- Closes the underside of a drone's motor pod, which holds a speed controller. On four pods of six it also carries a spray nozzle on a stem.
- Datum: the rotor's axis, on the pod's underside; x points outward.
- Pod outline: a 74 mm circle, with a nose 42 mm wide out to x 50 and a shoulder 54 mm wide at x -40.
- Behind the shoulder, from x -40 toward the arm, the pod's neck is 41 mm wide and reaches 8.5 mm below the datum.
- Four M3 holes on a 64 mm circle, at 45° to x, in bosses 8 mm across.
- A lamp in the nose rests just above the cover. The controller's underside is 2.5 mm above the datum.
- The stem's socket has a 30 mm flange and one central M5 screw, backed by a washer 30 mm across and 3 mm thick. Flange face: 11 mm below the datum.
- Stem and nozzle weigh about 0.1 kg, and shake with the rotor.
- Spray, washing, warmth from the controller.
- 1,200 a year.

At 1,200 a year, with a shaped underside, this is a moulding. PA6-GF30 is stiff enough to carry the stem and stands the controller's warmth.

The plate follows the pod's outline, 2 mm thick, and covers the lamp from below. Its rear edge ends at x -39.5, 0.5 mm short of the pod's neck; with no gap there, a cover moulded slightly long might not sit. Its middle sinks into a bowl 11 mm deep, from 54 mm across at the plate to 34 mm at the floor. The sloping wall takes the stem's side loads as a cone, where a flat 2 mm plate would flap, and it releases easily from the tool. The floor has room for the 30 mm washer inside and for the flange outside.

A ring 1.5 mm high stands up round the bowl, 55.6 mm across. It fits between the pod's screw bosses with 0.2 mm to each, and so centres the cover before its screws go in. The 5.5 mm middle hole takes the stem's screw; where there is no stem, it drains the pod. On the four pods with a stem, screw, washer and flange shut that hole, and with no other the bowl, filled to the top of its ring, would hold about 14 ml of spray or wash water under the controller. So a 4 mm drain hole, parallel to the rotor's axis and 17.5 mm outward from it, opens where the floor meets the slope. There it clears washer and flange by 0.5 mm.

CAD program (build123d, mm):

```python
"""Pod cover. z = 0 lies against the mount. Its ring centres it between the screw bosses; the middle hole takes the stem socket's screw, or drains; the small one beside it drains every pod."""

import math
from build123d import *

M3_CLEAR = 3.4
M5_CLEAR = 5.5
BLEND_R = 6.2
POD_D = 74
POD_SHOULDER = -40
NOSE_R = 50
NOSE_W = 42
COVER_PCD = 64
COVER_T, COVER_LIP, COVER_H, COVER_BOWL = 2, 1.5, 11, (17, 27)
COVER_GAP = 0.5  # between the plate's rear edge and the pod's neck
COVER_DRAIN_D, COVER_DRAIN_R = 4, 17.5  # clear of the stem's washer and flange


def polar(radius, angle):
    return radius * math.cos(math.radians(angle)), radius * math.sin(math.radians(angle))


def four_on(circle):
    return [polar(circle / 2, 45 + 90 * i) for i in range(4)]


def outline(corners):
    """A face through corners (x, y), rounded where they are (x, y, radius)."""
    points, edges, ends = [Vector(c[0], c[1]) for c in corners], [], []
    for i, corner in enumerate(corners):
        here, radius = points[i], corner[2] if len(corner) > 2 else 0
        back, on = (points[i - 1] - here).normalized(), (points[(i + 1) % len(points)] - here).normalized()
        half = math.radians(back.get_angle(on)) / 2
        ends.append((here + back * (radius / math.tan(half)), here + on * (radius / math.tan(half))))
        if radius:
            edges.append(Edge.make_three_point_arc(ends[i][0], here + (back + on).normalized() * (radius / math.sin(half) - radius), ends[i][1]))
    edges += [Edge.make_line(ends[i - 1][1], ends[i][0]) for i in range(len(ends)) if (ends[i - 1][1] - ends[i][0]).length > 1e-6]
    face = Face(Wire(edges))
    return face if face.normal_at().Z > 0 else -face


def turned(profile, place=Location(), mode=Mode.ADD):
    """Revolves corners (radius, z) about the z of a place."""
    revolve(place * (Plane.XZ * outline(profile)), Axis.Z.located(place), mode=mode)


def pod_plan():
    with BuildSketch() as plan:
        Circle(NOSE_R)
        Rectangle(NOSE_R, NOSE_W, align=(Align.MIN, Align.CENTER), mode=Mode.INTERSECT)
        Circle(POD_D / 2)
        fillet([v for v in plan.vertices() if abs(abs(v.Y) - NOSE_W / 2) < 0.01], BLEND_R)
        x, y = polar(POD_D / 2, 107)
        Polygon((POD_SHOULDER + COVER_GAP, 27), (POD_SHOULDER + COVER_GAP, -27), (x, -y), (x, y), align=None)
    return plan.sketch


with BuildPart() as cover:
    extrude(pod_plan(), -COVER_T)
    r, (foot, brim) = COVER_PCD / 2 - 4.2, COVER_BOWL
    turned([(0, -COVER_H), (foot, -COVER_H), (brim, -COVER_T), (r, 0), (r - 0.3, COVER_LIP), (0, COVER_LIP)])
    turned([(0, COVER_T - COVER_H), (foot - 0.8, COVER_T - COVER_H), (r - 1.6, 0), (r - 1.4, COVER_LIP), (0, COVER_LIP)], mode=Mode.SUBTRACT)
    with Locations(*four_on(COVER_PCD)):
        Hole(M3_CLEAR / 2)
    Hole(M5_CLEAR / 2)
    with Locations((COVER_DRAIN_R, 0)):
        Hole(COVER_DRAIN_D / 2)

result = cover.part
```
